The rotating shell of a drone motor needs an end piece that ties its magnet ring to the shaft and carries the propeller. Heights are from the top face of the upper bearing, whose inner ring is 7.6 mm outside. The steel magnet ring, 58 mm outside and 55 mm inside, ends at 4.3; the magnets on its inside end at 1.5. The fixed windings reach 2.3, and a fixed lip with an 11 mm bore surrounds the shaft up to 1. The shaft is 5.02 mm where it is pressed in, and its 6.5 mm head rests on the piece at height 9. The propeller sits there too, held by two M3 screws 6 mm either side of the axis that reach 6 mm down. It turns at up to 5,600 rpm, lifts 30 N and passes 0.95 N·m at peak. Magnets and stator are only 0.3 mm apart. Make 6,000 a year, for outdoor use.

With a 0.3 mm air gap, running true matters most. The cap is turned from 6061 bar, and the spigot for the magnet ring, the nose and the shaft bore are cut in one chucking.

The spigot is 54.96 mm across and 1.5 mm deep, and the ring is bonded onto it. The underside sits at 2.8, half a millimetre above the windings. In the middle a 7.4 mm nose reaches down through the fixed lip to the bearing, and touches only its inner ring. It also lengthens the shaft's bore to 9 mm, which steadies the press fit.

The top is thickest under the propeller: a 22 mm boss gives 6.2 mm of metal, enough for the screws' 6 mm of thread. From there it slopes to 4.2 mm towards the rim, which saves rotating weight. Apart from the shaft's bore and the screw holes the top is closed, so rain runs off.

The part in OpenSCAD (millimetres):

```openscad
// Bell cap. The top face of the upper bearing, from which the brief measures heights, is at z = 28.

$fn = 96;

LEAD_IN = 0.3;
BASE_BOTTOM = 13;
BEARING_W = 4;
SPACER_L = 7;
BEARING_TOP = BASE_BOTTOM + 2 * BEARING_W + SPACER_L;
SHAFT_D = 5;
BELL_D = 58;
BELL_SEAM = 32.3;
BELL_TOP = 35;
YOKE_BORE = 55;
CAP_BOSS_D = 22;
CAP_CONE_D = 42;
CAP_TOP = 37;
CAP_UNDER = 30.8;
CAP_NOSE_D = 7.4;
HUB_SCREW_X = 6;

r = BELL_D / 2;
spigot = YOKE_BORE / 2 - 0.02;
eps = 0.01;

module cap_profile() {
    polygon([
        [SHAFT_D / 2, BEARING_TOP],
        [CAP_NOSE_D / 2, BEARING_TOP],
        [CAP_NOSE_D / 2, CAP_UNDER],
        [spigot - LEAD_IN, CAP_UNDER],
        [spigot, CAP_UNDER + LEAD_IN],
        [spigot, BELL_SEAM],
        [r - LEAD_IN, BELL_SEAM],
        [r, BELL_SEAM + LEAD_IN],
        [r, BELL_TOP - 1],
        [r - 1, BELL_TOP],
        [CAP_CONE_D / 2, BELL_TOP],
        [CAP_BOSS_D / 2, CAP_TOP],
        [SHAFT_D / 2 + LEAD_IN, CAP_TOP],
        [SHAFT_D / 2, CAP_TOP - LEAD_IN]
    ]);
}

module cap() {
    difference() {
        rotate_extrude() cap_profile();
        for (x = [-HUB_SCREW_X, HUB_SCREW_X])
            translate([x, 0, CAP_UNDER - eps])
                cylinder(r = 1.5, h = CAP_TOP - CAP_UNDER + 2 * eps);
    }
}

cap();
```
